- Holds the cable fittings on top of a robot's elbow and forms the floor and two ends of a small junction box.
- Datum: the middle of the flat top it stands on, 88 x 90 mm; z up.
- Elbow: M6 threads at x 0, y ±27; an opening of 54 x 30 mm with 12 mm corners for a cable socket, whose flange takes M3 screws at x ±33, y 0.
- Conduit: an M50 x 1.5 fitting enters at y -45, centred at z 39, with a 66 mm nut inside.
- Four cables leave at y 45, z 35, through a rubber grommet for a 36 mm hole in 3 mm sheet.
- A removable lid, 82 mm wide and 76 high inside, is held by M3 screws at y 45, x ±29, z 65.
- The conduit tugs as the arm moves. 300 a year.

Both cable entries face each other across the socket, so a U of folded sheet holds everything. Laser cutting makes all openings in the flat, and two folds finish it.

The grommet asks for 3 mm, and that suits the rest: DC01 of this thickness stands up to the conduit's tug and gives an M3 thread six turns, so no nuts are needed for socket and lid.

The legs stand 90 mm apart outside and are 73.5 mm high, 2.5 mm under the lid. The 50.5 mm hole for the fitting leaves 9 mm of sheet above it. At 81 mm wide the bracket slips into the lid with 0.5 mm on each side. The floor repeats the 54 x 30 mm opening, and its two 6.6 mm screw holes lie between the opening and the legs.

The model, in build123d:

```python
"""Elbow box bracket."""

from typing import NamedTuple
from build123d import *

PITCH = {3: 0.5, 4: 0.7, 5: 0.8, 6: 1, 8: 1.25, 10: 1.5, 12: 1.75}
CLEAR = {3: 3.4, 4: 4.5, 5: 5.5, 6: 6.6, 8: 9, 10: 11, 12: 13.5}


def up(z, x=0, y=0):
    return Plane((x, y, z), (1, 0, 0), (0, 0, 1))


def near(y, x=0, z=0):
    return Plane((x, y, z), (1, 0, 0), (0, -1, 0))


def far(y, x=0, z=0):
    return Plane((x, y, z), (-1, 0, 0), (0, 1, 0))


def rear(x, z=0, y=0):
    return Plane((x, y, z), (0, 1, 0), (1, 0, 0))


def grid(xs, ys):
    return [(x, y) for x in xs for y in ys]


def revolved(points):
    """A solid about z from (radius, z) points."""
    return Solid.revolve(Face(Wire.make_polygon([(r, 0, z) for r, z in points])), 360, Axis.Z)


class Holes(NamedTuple):
    """Like holes, drilled into the metal behind a plane. A blind thread is drilled three pitches deeper."""
    plane: Plane
    points: list
    d: float
    depth: float
    pitch: float = 0
    blind: bool = False
    counterbore: tuple = ()  # diameter, depth
    passage: float = 0  # depth of a drilled way that goes on under the thread
    ream: bool = False
    over: float = 0  # how far a curved face may stand over the plane

    @property
    def drill(self):
        return round(self.d - self.pitch + 0.01, 1)

    @property
    def before_reaming(self):
        return round(self.d - (0.2 if self.d <= 13 else 0.5), 1)

    @property
    def drilled(self):
        return self.passage or self.depth + 3 * self.pitch * self.blind

    def places(self, height=0):
        return [self.plane.location * Pos(x, y, height) for x, y in self.points]

    def tools(self):
        r, tip = self.drill / 2, self.drill * 0.3 * self.blind
        mouth = [(self.counterbore[0] / 2, 0), (self.counterbore[0] / 2, -self.counterbore[1]), (self.d / 2, -self.counterbore[1])] if self.counterbore else [(self.d / 2, self.over)]
        core = [(r, -self.depth), (r, -self.drilled)] if self.pitch and self.blind else []
        tool = revolved([(0, self.over), *mouth, (self.d / 2, -self.depth), *core, (0, -self.drilled - tip)])
        return [tool.moved(place) for place in self.places()]

    def threads(self):
        return [{"male": False, "d": self.d, "pitch": self.pitch, "from": list(a.position), "to": list(b.position)} for a, b in zip(self.places(), self.places(-self.depth))]


def tapped(plane, points, d, depth, blind=True):
    return Holes(plane, points, d, depth, PITCH[d], blind)


def machine(*features):
    """Takes each machined feature out of the part that is being built."""
    for feature in features:
        add(feature.tools(), mode=Mode.SUBTRACT)


def outline(points, radius=0):
    """A polygon with round corners; a third number gives a corner its own radius."""
    with BuildSketch() as sketch:
        with BuildLine():
            Polyline(*[p[:2] for p in points], close=True)
        make_face()
        for x, y, r in [(*p, radius)[:3] for p in points]:
            if r:
                fillet(sketch.vertices().sort_by_distance((x, y, 0))[0], r)
    face = sketch.face()
    return face if face.normal_at().Z > 0 else -face


def rectangle(x0, x1, y0, y1, r=0):
    return outline([(x0, y0), (x1, y0), (x1, y1), (x0, y1)], r)


SHEET = 3


class ConduitBox(NamedTuple):
    length: float
    depth: float
    height: float
    screws: list
    slot: tuple = ()

    @property
    def width(self):
        return self.length - 2 * HOOD_SHEET - 1

    @property
    def leg(self):
        return self.height - 2 * HOOD_SHEET - 0.5

    @property
    def socket_threads(self):
        return tapped(up(SHEET), [(side * (self.slot[0] / 2 + 6), 0) for side in (-1, 1)], 3, SHEET, False)

    @property
    def hood_threads(self):
        return tapped(far(self.depth / 2), grid((14 - self.length / 2, self.length / 2 - 14), (self.height - 13,)), 3, SHEET, False)


HOOD_SHEET = 2
FITTING_Z = 39
FITTING_HOLE = 50.5
GROMMET_Z = 35
GROMMET_HOLE = 36
ELBOW_BOX = ConduitBox(86, 90, 78, [(0, -27), (0, 27)], (54, 30))


def centred(length, width, r):
    return rectangle(-length / 2, length / 2, -width / 2, width / 2, r)


box = ELBOW_BOX

t, y, top = SHEET, box.depth / 2, box.leg
half = [(y, 0, 2 * t), (y, top, 0), (y - t, top, 0), (y - t, t, t)]
with BuildPart() as bracket:
    extrude(outline(half + [(-a, z, r) for a, z, r in half[::-1]]).moved(rear(0).location), box.width / 2, both=True)
    machine(Holes(near(-y), [(0, FITTING_Z)], FITTING_HOLE, t), Holes(far(y), [(0, GROMMET_Z)], GROMMET_HOLE, t), Holes(up(t), box.screws, CLEAR[6], t), box.hood_threads)
    if box.slot:
        extrude(centred(*box.slot, 12), t, mode=Mode.SUBTRACT)
        machine(box.socket_threads)

result = bracket.part
```
